- The panel closes the back of a robot's electrical base, 450 mm wide, and holds fans and mains inlet.
- Datum: its outer face is y = 0, inward positive; x from the middle, z from the bench.
- Side walls end at y = 8, from z = 15 to 131. The floor, z = 15 to 23, starts at y = 8.5.
- Two deck sheets end at y = 8.5, top at z = 129; their ends must be covered. An axis cover starts at y = 14.
- End covers have M3 screws at (y 4.2, z 19.3) and (4.2, 126).
- Two fans, 60 square, 25 deep, M4 on 50 square, side by side low down, with wire guards outside.
- Mains inlet: body 27.1 x 31.6, M3 screws 40 apart, centred at x = 84, z = 46.
- One M4 earth stud at x = -192, z = 70.
- Indoor use; the mains plug is pulled by hand.
- Yearly need: 300.

The panel needs a flat face, a lip over the decks and solid edges for end screws, all constant across 450 mm. An extrusion in 6063-T6 gives these in one piece. A bent sheet would need nuts or inserts for the end screws.

The face is 3 mm thick. Ribs at top and bottom are 8 mm deep: they bear on the side walls' ends, and the M3 threads run 8 mm into them from each end. The lower rib stops at z = 23.3, and the fans sit at z = 54, so their frames clear it by 0.7 mm. The top lip is 2 mm thick and reaches y = 13. It covers the deck ends and stops 1 mm short of the axis cover.

The fans lie at x = ±152, behind round openings of 48 mm. The inlet's cut-out is 27.5 x 32 mm, and its two screws thread straight into the 3 mm wall. All of these are milled or drilled through the face.

The model, in CadQuery:

```python
"""Rear panel."""

import math
import cadquery as cq

SIDES = (1, -1)
PITCH = {3: 0.5, 4: 0.7, 5: 0.8, 6: 1, 8: 1.25, 12: 1.5}  # coarse, but for M12, which is fine
CLEAR = {3: 3.4, 4: 4.5, 5: 5.5, 6: 6.6, 8: 9}
DRILL_POINT = 140  # degrees
BASE_HALF = 225
BASE_LOW, BASE_TOP = 15, 131
BASE_REAR = 8
LIP_T = 2
LIP_REAR = 13
PANEL_T, PANEL_R = 3, 5
PANEL_PORTS = ((4.2, 19.3), (4.2, 126))
FAN_X, FAN_Z, FAN_SQUARE, FAN_OPENING = 152, 54, 50, 48
INLET_X, INLET_Z, INLET_CUT, INLET_LUG = 84, 46, (27.5, 32), 20  # IEC C14 with fuse
PANEL_STUD = (-192, 70)


def drill(points, d):
    """Round cutters through the panel's thickness, at points in x and z."""
    return cq.Workplane("XZ").pushPoints(points).circle(d / 2).extrude(-PANEL_T)


def tap(point, thread, depth):
    """A blind thread along +x, with the tap drill's run-out and point behind it."""
    core = thread - PITCH[thread]
    drilled = depth + math.ceil(2 * PITCH[thread])
    tip = drilled + core / 2 / math.tan(math.radians(DRILL_POINT / 2))
    return (
        cq.Workplane("XY", origin=point)
        .polyline([
            (0, 0),
            (0, thread / 2),
            (depth, thread / 2),
            (depth, core / 2),
            (drilled, core / 2),
            (tip, 0),
        ])
        .close()
        .revolve(360, (0, 0), (1, 0))
    )


def square(x, y, dx, dy=None):
    """Four points about x, y."""
    return [(x + i * dx / 2, y + j * (dy or dx) / 2) for i in SIDES for j in SIDES]


def corner(y, z):
    """The long edge of the panel at y, z."""
    return cq.selectors.NearestToPointSelector((0, y, z))


FAN_SCREWS = [p for s in SIDES for p in square(s * FAN_X, FAN_Z, FAN_SQUARE)]
INLET_SCREWS = [(INLET_X + s * INLET_LUG, INLET_Z) for s in SIDES]

top = BASE_TOP + LIP_T
low_rib = PANEL_PORTS[0][1] + 4
high_rib = PANEL_PORTS[1][1] - 4

panel = (
    cq.Workplane("YZ")
    .polyline([
        (0, BASE_LOW),
        (BASE_REAR, BASE_LOW),
        (BASE_REAR, low_rib),
        (PANEL_T, low_rib),
        (PANEL_T, high_rib),
        (BASE_REAR, high_rib),
        (BASE_REAR, BASE_TOP),
        (LIP_REAR, BASE_TOP),
        (LIP_REAR, top),
        (0, top),
    ])
    .close()
    .extrude(BASE_HALF, both=True)
    .edges(corner(0, top))
    .fillet(PANEL_R)
    .edges(corner(0, BASE_LOW) + corner(BASE_REAR, low_rib) + corner(BASE_REAR, high_rib))
    .fillet(2)
)

panel = (
    panel
    .cut(drill([(s * FAN_X, FAN_Z) for s in SIDES], FAN_OPENING))
    .cut(drill([*FAN_SCREWS, PANEL_STUD], CLEAR[4]))
    .cut(drill(INLET_SCREWS, 3))
)

inlet = (
    cq.Workplane("XZ")
    .center(INLET_X, INLET_Z)
    .rect(*INLET_CUT)
    .extrude(-PANEL_T)
    .edges("|Y")
    .fillet(2)
)
panel = panel.cut(inlet)

for y, z in PANEL_PORTS:
    port = tap((-BASE_HALF, y, z), 3, 8)
    panel = panel.cut(port).cut(port.mirror("YZ"))

result = panel
```
